This is the visible front of a built-in gas hob. It hides a notch in the island and the taps behind it, and must come off for service. Datum: middle of the deck's front edge, top face.

- The deck's edge is 330 mm wide and 19 mm high. The notch ends 267 mm down.
- End pieces join you: sides 330 mm apart that run 25 mm forward, then turn in at 45 degrees.
- Two 8 mm tap spindles, 60.3 mm each side, cross your outer face 70 mm ahead and 172 mm down, square to it and pointing 30 degrees upward. Each gets a bezel with M3 screws 21 mm left and right.
- The tap plate, 200 x 60 mm, lies 6.2 mm behind that face. A 21.3 mm pipe runs across, 73.6 mm ahead and 231.9 mm down.
- A battery holder rises through your underside, up to 40 mm ahead.
- A bracket face 4.2 mm ahead has M4 threads 123 mm each side, 278.5 mm down.
- Two 8 mm lamps must light the knobs.

Stay within 110 mm of the island. Taking it off means lifting it 6 mm, then drawing it forward and up along the spindles. Outdoors; 2,000 a year, without panel dies.

Without panel dies, the whole profile has to come from straight bends. I use 1.21 mm 304, laser cut and folded on the brake. The large radii at nose, recess and chin (11.5, 25.4 and 16 mm) are bumped in small strokes and blended.

The nose comes 78 mm forward, and the lamp holes are in its underside, square to the knob face and aimed down it. The face then runs down to a chin 98 mm ahead, which leaves over 5 mm round the cross pipe. The bottom edge lies 270 mm down, past the notch.

The spindle holes are 30 mm. Lifting the panel 6 mm shifts it about 5 mm across the spindles, and there is 11 mm all round. The bezels frame the holes, and their screws go into M3 clinch nuts.

Two 30 mm lugs turn down on to the bracket, with 5.5 mm holes to take up weld scatter. Between them the underside is cut back to 46.5 mm ahead, clear of the battery holder.

The part in CadQuery (millimetres):

```python
"""Front panel."""

from math import cos, radians, sin, tan
import cadquery as cq

THIN, THICK, HEAVY = 1.21, 1.52, 2.66  # 18, 16 and 12 gauge sheet, bent to an inside radius of one thickness
WIDTH = 330.2
DECK_EDGE = 19
SEAM = 18
M3_CLINCH = 4.2
M4_WIDE = 5.5  # holes that take up the scatter of bends and welds
PANEL_H, CHEEK, NOSE, NOSE_SLOPE, LEAN, CHIN_SLOPE = 270, 25.4, 78, 15, 30, 40
KNOB_PITCH, KNOB_Y, KNOB_Z, FACE_UP, FACE_DOWN = 120.6, -70, -172, 94, 62.5
NOSE_R, RECESS_R, CHIN_R = 11.5, 25.4, 16
PANEL_HOLE, BEZEL_SCREWS, LAMP_IN = 30, 42, 20
LUG_X, LUG_W, LUG_Z, LUG_END = 123, 30, -278.5, 6  # two lugs under the panel are screwed on from the front
HANDLE_OUT = 64.5
EAR = 11
FACE = cq.Plane((0, KNOB_Y, KNOB_Z), (1, 0, 0), (0, -cos(radians(LEAN)), sin(radians(LEAN))))  # the knobs' face
RECESS = FACE.origin + FACE.yDir * FACE_UP
NOSE_FOOT = RECESS + FACE.zDir * ((NOSE + RECESS.y) / cos(radians(LEAN)))
SIDES = (-1, 1)
KNOBS = [(s * KNOB_PITCH / 2, 0) for s in SIDES]
LAMPS = cq.Plane(NOSE_FOOT - FACE.zDir * LAMP_IN, (1, 0, 0), FACE.yDir * -1)


def both_sides(half):
    """An outline from its right half."""
    return [*half, *[(-x, y) for x, y in reversed(half)]]


def panel_room():
    """The room inside the front panel; panel and cheeks are its skin, and meet corner to corner for welding."""
    chin, x, small = FACE.origin - FACE.yDir * FACE_DOWN, WIDTH / 2, 2 * THIN
    foot = chin.y + (PANEL_H + chin.z) * tan(radians(CHIN_SLOPE))
    profile = [(0, 0), (-NOSE, -NOSE * tan(radians(NOSE_SLOPE))), (-NOSE, NOSE_FOOT.z), (RECESS.y, RECESS.z), (chin.y, chin.z), (foot, -PANEL_H), (0, -PANEL_H)]
    corners = [cq.Vector(0, y, z) for y, z in profile]
    side = cq.Wire.makePolygon(corners, close=True)
    for corner, radius in zip(corners, (small, NOSE_R, small, RECESS_R, CHIN_R, small)):
        nearest = min(side.Vertices(), key=lambda v: (v.Center() - corner).Length)
        side = side.fillet2D(radius, [nearest])
    room = cq.Workplane("YZ").add(side).toPending().offset2D(-THIN, "intersection").extrude(x, both=True)
    plan = (
        cq.Workplane("XY")
        .polyline(both_sides([(x / 2, -CHEEK - x / 2), (x, -CHEEK), (x, 0)]))
        .close()
        .offset2D(-THIN)
        .extrude(-PANEL_H)
        .edges("|Z")
        .fillet(small - THIN)  # flat sides and 45 degree cheeks run right up to the top facet
    )
    return room.intersect(plan)


back = THICK + HEAVY + 2 * THIN  # where the lugs turn down, to lie on the handle bracket
lug = (
    cq.Workplane("YZ")
    .moveTo(-back - EAR, THIN - PANEL_H)
    .hLine(EAR)
    .tangentArcPoint((2 * THIN, -2 * THIN), relative=True)
    .vLineTo(LUG_Z - LUG_END)
    .hLine(-THIN)
    .vLineTo(-THIN - PANEL_H)
    .tangentArcPoint((-THIN, THIN), relative=True)
    .hLine(-EAR)
    .close()
    .extrude(LUG_W / 2, both=True)
)

panel = cq.Workplane("XY")
for face in panel_room().faces().vals():
    if abs(face.normalAt().x) < 1e-6:
        panel = panel.union(cq.Workplane(obj=face.thicken(THIN)))

# leaves a flange against the deck and a return below
panel = panel.cut(cq.Workplane("XY", origin=(0, 0, -DECK_EDGE)).rect(WIDTH, 4 * THIN).extrude(-PANEL_H))
bottom = cq.Workplane("XY", origin=(0, 0, 2 * THIN - PANEL_H))
panel = panel.cut(bottom.rect(WIDTH, 2 * back).extrude(-4 * THIN))
panel = panel.cut(
    cq.Workplane("XY", origin=(0, 0, 2 * THIN - PANEL_H))
    .rect(2 * LUG_X - LUG_W, 2 * (HANDLE_OUT - SEAM))
    .extrude(-4 * THIN)
)

for s in SIDES:
    panel = panel.union(lug.translate((s * LUG_X, 0, 0)))
panel = panel.cut(
    cq.Workplane("XZ").pushPoints([(s * LUG_X, LUG_Z) for s in SIDES]).circle(M4_WIDE / 2).extrude(back)
)

panel = panel.cut(cq.Workplane(FACE).pushPoints(KNOBS).circle(PANEL_HOLE / 2).extrude(-2 * THIN))
screws = [(x + s * BEZEL_SCREWS / 2, y) for x, y in KNOBS for s in SIDES]
panel = panel.cut(cq.Workplane(FACE).pushPoints(screws).circle(M3_CLINCH / 2).extrude(-2 * THIN))
panel = panel.cut(cq.Workplane(LAMPS).pushPoints(KNOBS).circle(4.1).extrude(-2 * THIN))

result = panel
```
